This holder joins a ceramic wafer blade to the carrier that moves it up and down, in a stack of five fingers.

Datum: x rearward from the blade's rear end, y from its centre line toward the carrier.

- Blade: 75 mm wide, 2 mm thick. Holes for 2.5 mm dowels at x −16, y ±28, and for M2 screws at x −5 and −25, y 0 and ±16. A 1.5 mm clamp plate lies on it.
- Wafer sensor: foot at x 7 to 19, 2 mm thick; M2 screws at x 13, y −0.5 and −13.5. Its arm runs forward at y −7, 6 mm wide. Its fibre leaves on the −y side at x 33, through a 2 mm bush. A 1.5 mm cover lies on the foot and shuts the fibre in.
- Carrier, below: 2.5 mm dowels at (69, 28) and (59, 50); M3 threads at (53, 34), (53, 49) and (81, 10.5), each under a 0.5 mm levelling shim. Screws are turned from above.
- An 8 mm spindle passes at (73.5, 39).
- The carrier's guide block stands behind, from x 86, at y 3 to 23.
- Other fingers' mounts start at x 46 on the −y side.
- Fingers close to 6 mm spacing.
- Load: 0.2 kg at x −176; blade 0.14 kg at x −123.
- 200 a year.

Height decides this part. Blade and clamp plate take 3.5 mm of a 6 mm spacing. I make the holder 5.4 mm thick: a 1.9 mm floor under the blade, everything flush on top, and 0.6 mm free to the next finger. Stainless 303 is about 2.8 times as stiff as aluminium in that height, and mills and taps cleanly.

A step takes the blade. Behind it a pocket holds the sensor and room for its fibre, which leaves through a hole in the side. The M2 threads and the pressed blade dowels go through the floor.

On the −y side the plate ends at x 45, before the other mounts. On the carrier's side a tail continues, passes inside the spindle and reaches the rear shim. The screw heads are sunk 2 mm, under the top face. The weakest section is the bare floor just behind the blade, 75 × 1.9 mm; the load's 0.51 N m gives about 11 MPa there, so stiffness governs.

The model, in build123d:

```python
"""Lower inner holder. Here the blade's rear end is at x = 46 and the carrier lies toward -y: the brief's (x, y) is (x + 46, -y). z is up, from the plate's middle."""

from build123d import *

X, Y, Z = Vector(1, 0, 0), Vector(0, 1, 0), Vector(0, 0, 1)
HERE = Location()
CUT = Mode.SUBTRACT
BOTH = (1, -1)  # toward +y, toward -y
LEAD_IN, PILOT, TIGHT, SLIP = 0.4, 0.6, 0.02, 0.02  # close bores: chamfer, drilled depth past the reamer, interference, play
HALF = 75  # well past the plate's sides, so that the blade's step is cut right across
HEAD_WALL_X = (142, 150)
PITCH_X = 119.5
PITCH_Y = 39
CARRIER_THICK = 12
CARRIER_X = (95, HEAD_WALL_X[0] - 10)
CARRIER_Y = (25, 53)
SHIM = 0.5
KEY_WAY = 3.5
HEAD_ROOM = 2
HOLDER_PIN_AT, UPPER_SCREW_AT, LOWER_SCREW_AT = [(115, 28), (105, 50)], [(99, 28.5), (99, 43.5), (127, 15.5)], [(99, 34), (99, 49), (127, 10.5)]
BLADE_Z = 376
PITCH = 6.5
BLADE_ROOT = 14
BLADE_HALF = 37.5
BLADE_THICK = 2
CLAMP_LENGTH = 32
HOLDER_THICK = 5.4
CLAMP_THICK = 1.5
CLAMP_SINK = 4.5
HOLDER_REAR = 91
HOLDER_FACE = HOLDER_THICK / 2
BLADE_FACE = HOLDER_FACE - CLAMP_THICK
BLADE_LOW, CLAMP_END = BLADE_FACE - BLADE_THICK, BLADE_ROOT + CLAMP_LENGTH
CLAMP_AT, CLAMP_SCREW_LENGTH = [(BLADE_ROOT + x, y) for x in (7, 27) for y in (-16, 0, 16)], 5
FROM_ABOVE, FROM_BELOW = (0, 2, 3), (1, 4)
EYE_Y = 7
EYE_WIDE = 6
EYE_PLAY = 0.2
EYE_OUT, EYE_Z, FIBRE_BUSH = 79, 0.3, (1.3, 2, 10)  # where its fibre leaves the holder; bore, hole and length of the bush there
EYE_FOOT_X = (53, 65)
EYE_ROOM_X = (52, 85)
EYE_ROOM_HALF = 29
METRIC = {2: (0.4, 1.6, 2.4, 4.5, 3.8, 1.5), 3: (0.5, 2.5, 3.4, 6, 5.5, 2.5), 4: (0.7, 3.3, 4.5, 7.5, 7, 3),
          5: (0.8, 4.2, 5.5, 9.5, 8.5, 4), 6: (1, 5, 6.6, 11, 10, 5)}
CAP = "ISO4762"
BUTTON = "ISO7380"
SUNK = "ISO10642"


def facing(point, way, across=None):
    """A place at the point, with its z along way and its x along across."""
    return Plane(point, x_dir=across, z_dir=way).location


def on_carriers(carriers, spots):
    return [CARRIERS[k] * Pos(x, CARRIER_HANDS[k] * y, 0) for k in carriers for x, y in spots]


def copies(name, count):
    return [f"{name}-{k + 1}" for k in range(count)]


class Screws:
    """Equal screws whose heads face way and bear at the seats; they pass through grip. The set repeats in each frame."""

    def __init__(self, name, kind, d, length, way, grip, seats, frames=(HERE,)):
        self.name, self.kind, self.d, self.length, self.grip = name, kind, d, length, grip
        self.own = [facing(seat, way) for seat in seats]
        self.places = [frame * place for frame in frames for place in self.own]
        self.copies = copies(name, len(self.places))
        self.size = f"{kind} M{d}x{length}"


class Pins:
    """Dowels that cross a joint face at the points, and stand out of it along way."""

    def __init__(self, name, d, length, way, out, points, frames=(HERE,)):
        self.name, self.d, self.length, self.out = name, d, length, out
        self.own = [facing(point, way) for point in points]
        self.faces = [frame * place for frame in frames for place in self.own]
        self.places = [face * Pos(0, 0, out - length) for face in self.faces]
        self.copies = copies(name, len(self.places))
        self.size = f"ISO2338 {d}x{length}"


BLADES = [Pos(0, 0, BLADE_Z + k * PITCH) for k in (2, 1, 0, -1, -2)]
CARRIERS = [Pos(0, 0, BLADE_Z + up * (k * PITCH + HOLDER_FACE)) * Rot(90 - 90 * up, 0, 0) for k, up in ((2, 1), (1, -1), (2, -1), (1, 1))]
CARRIER_HANDS, CARRIED, UPPER, LOWER = (1, 1, -1, -1), (0, 3, 4, 1), (0, 3), (1, 2)  # the hand and the blade of each carrier; those over and under the middle
HOLDER_SCREWS = Screws("Holder screw", CAP, 3, 16, Z, CARRIER_THICK, [(0, 0, CARRIER_THICK)], on_carriers(UPPER, UPPER_SCREW_AT[:2]))
LOWER_HOLDER_SCREWS = Screws("Lower holder screw", BUTTON, 3, 10, -Z, HOLDER_THICK - HEAD_ROOM + SHIM, [(0, 0, HEAD_ROOM - HOLDER_THICK)], on_carriers(LOWER, LOWER_SCREW_AT))
HOLDER_PINS = Pins("Holder dowel", 2.5, 8, -Z, 4, [(0, 0, SHIM)], on_carriers(range(4), HOLDER_PIN_AT))
CLAMP_SCREWS = Screws("Clamp screw", SUNK, 2, CLAMP_SCREW_LENGTH, Z, CLAMP_THICK + BLADE_THICK, [(*p, HOLDER_FACE) for p in CLAMP_AT], [BLADES[k] for k in FROM_ABOVE])
UNDER_SCREWS = Screws("Under clamp screw", SUNK, 2, CLAMP_SCREW_LENGTH, -Z, CLAMP_SCREW_LENGTH - CLAMP_THICK, [(*p, HOLDER_FACE - CLAMP_SCREW_LENGTH) for p in CLAMP_AT],
                      [BLADES[k] for k in FROM_BELOW])
EYE_SCREWS = Screws("Wafer sensor screw", SUNK, 2, CLAMP_SCREW_LENGTH, Z, CLAMP_THICK + BLADE_THICK, [(sum(EYE_FOOT_X) / 2, EYE_Y + s * 6.5, HOLDER_FACE) for s in BOTH], BLADES)
BLADE_PINS = Pins("Blade dowel", 2.5, 5, Z, 3.1, [(BLADE_ROOT + 16, y, BLADE_LOW) for y in (-28, 28)], BLADES)


def outline(points):
    """A sketch through the points; a third number rounds that corner."""
    with BuildSketch() as sketch:
        Polygon(*[p[:2] for p in points], align=None)
        for x, y, radius in (p for p in points if len(p) > 2 and p[2]):
            fillet(sketch.vertices().sort_by_distance((x, y, 0))[0], radius)
    return sketch.sketch


def oblong(us, vs, radius=0):
    (u0, u1), (v0, v1) = sorted(us), sorted(vs)
    return [(u0, v0, radius), (u1, v0, radius), (u1, v1, radius), (u0, v1, radius)]


def prism(axis, span, section, mode=Mode.ADD):
    """Extrudes a sketch or list of corners over the span of an axis. It is drawn in (y, z) for X, (x, z) for Y, (x, y) for Z."""
    low, high = sorted(span)
    plane = Plane.YZ.offset(low) if axis == X else Plane.XZ.offset(-low) if axis == Y else Plane.XY.offset(low)
    extrude(plane * (outline(section) if isinstance(section, list) else section), high - low, dir=axis, mode=mode)


def turned(profile, places=(HERE,), mode=Mode.ADD):
    """Revolves (radius, z) points about the z of each place."""
    with BuildPart(mode=Mode.PRIVATE) as body:
        revolve(Plane.XZ * outline(profile), Axis.Z)
    add([place * body.part for place in places], mode=mode)


def holes(places, d, top, bottom):
    with Locations(*[place * Pos(0, 0, (top + bottom) / 2) for place in places]):
        Cylinder(d / 2, abs(top - bottom), mode=CUT)


def clearance(screws, places=None, sunk=0):
    """Clearance holes; sunk counterbores them."""
    places = screws.places if places is None else places
    holes(places, METRIC[screws.d][2], 0, -screws.grip)
    if sunk:
        holes(places, METRIC[screws.d][3], sunk, 0)


def thread(places, d, depth, drilled=None):
    """Blind tapped holes, from z = 0 of each place down."""
    pitch, drill = METRIC[d][:2]
    end = drilled or depth + 2 * pitch
    turned([(0, 0), (d / 2, 0), (d / 2, -depth), (drill / 2, -depth), (drill / 2, -end), (0, -end)], places, CUT)


def tapped(screws, places=None, through=0):
    """The threads that the screws go into: blind, or through a wall of that thickness."""
    mouths = [place * Pos(0, 0, -screws.grip) for place in (screws.places if places is None else places)]
    if through:
        holes(mouths, screws.d, 0, -through)
    else:
        thread(mouths, screws.d, screws.length - screws.grip + 2 * METRIC[screws.d][0])


def seat(places, d, depth, pilot=0):
    """Close bores with a lead-in, from z = 0 of each place down; a reamed blind one has its pilot hole below."""
    r = d / 2
    end = [(r - 0.1, -depth), (r - 0.1, -depth - pilot), (0, -depth - pilot)] if pilot else [(0, -depth)]
    turned([(0, 0), (r + LEAD_IN, 0), (r, -LEAD_IN), (r, -depth), *end], places, CUT)


def pressed(pins, faces=None, through=0):
    """Holes reamed under size, which hold the dowels."""
    seat(pins.faces if faces is None else faces, pins.d - TIGHT, through or pins.length - pins.out + 0.3, 0 if through else PILOT)


def countersunk(screws, below=0):
    """Countersinks for heads that lie so far below the face."""
    with Locations(*[place * Pos(0, 0, below) for place in screws.own]):
        CounterSinkHole(METRIC[screws.d][2] / 2, CLAMP_SINK / 2 + below, counter_sink_angle=90)


def key_holes(span, places):
    """Ways for a hexagon key to the upright screws at these places."""
    holes([Pos(place.position.X, place.position.Y, 0) for place in places], KEY_WAY, *span)


def holder(k, tail):
    """A plate with a step for the k-th blade's root and its clamp plate; z = 0 is its middle. The wafer sensor stays on it when the blade comes off."""
    floor, way = HOLDER_FACE + BLADE_LOW, EYE_WIDE / 2 + EYE_PLAY
    prism(Z, (-HOLDER_FACE, HOLDER_FACE), tail)
    prism(Z, (BLADE_LOW, HOLDER_FACE), oblong((0, CLAMP_END + 0.3), (-HALF, HALF)), CUT)
    prism(Z, (BLADE_LOW, HOLDER_FACE), oblong(EYE_ROOM_X, (-EYE_ROOM_HALF, EYE_ROOM_HALF), 4), CUT)
    prism(Z, (BLADE_LOW, HOLDER_FACE), oblong((CLAMP_END, EYE_FOOT_X[0]), (EYE_Y - way, EYE_Y + way)), CUT)
    tapped(EYE_SCREWS, EYE_SCREWS.own, through=floor)
    if k in FROM_ABOVE:
        tapped(CLAMP_SCREWS, CLAMP_SCREWS.own, through=floor)
    else:
        countersunk(UNDER_SCREWS, HOLDER_THICK - CLAMP_SCREW_LENGTH)
    pressed(BLADE_PINS, BLADE_PINS.own, through=floor)


k = 3
side = -1

ear, end, tip, beside, inner, up = CARRIER_X[0] - 1, CARRIER_X[0] + 14, CARRIER_X[1] - 1, PITCH_Y - 7.5, 6, 1 if CARRIED.index(k) in UPPER else -1
tail = [(BLADE_ROOT, -BLADE_HALF), (HOLDER_REAR, -BLADE_HALF, 2), (HOLDER_REAR, inner, 7), (tip, inner, 2), (tip, 19.5, 2), (PITCH_X, beside, 2), (end, beside, 3.5), (end, CARRIER_Y[1], 2),
        (ear, CARRIER_Y[1], 2), (ear, BLADE_HALF, 3.5), (BLADE_ROOT, BLADE_HALF)]
upper, lower = ([Pos(x, side * y, HOLDER_FACE) for x, y in spots] for spots in (UPPER_SCREW_AT, LOWER_SCREW_AT))
with BuildPart() as plate:
    holder(k, [(x, side * y, *r) for x, y, *r in tail])
    if up > 0:
        holes(upper, HOLDER_SCREWS.d, 0, -HOLDER_THICK)
        key_holes((-HOLDER_FACE, HOLDER_FACE), lower)
    else:
        clearance(LOWER_HOLDER_SCREWS, [spot * Pos(0, 0, -HEAD_ROOM) for spot in lower], sunk=HEAD_ROOM)
    seat([facing((x, side * y, up * HOLDER_FACE), up * Z) for x, y in HOLDER_PIN_AT], HOLDER_PINS.d + SLIP, HOLDER_THICK)
    holes([facing((EYE_OUT, BLADE_HALF, EYE_Z), Y)], FIBRE_BUSH[1], 0, EYE_ROOM_HALF - BLADE_HALF)  # the fibre's way out

result = plate.part
```
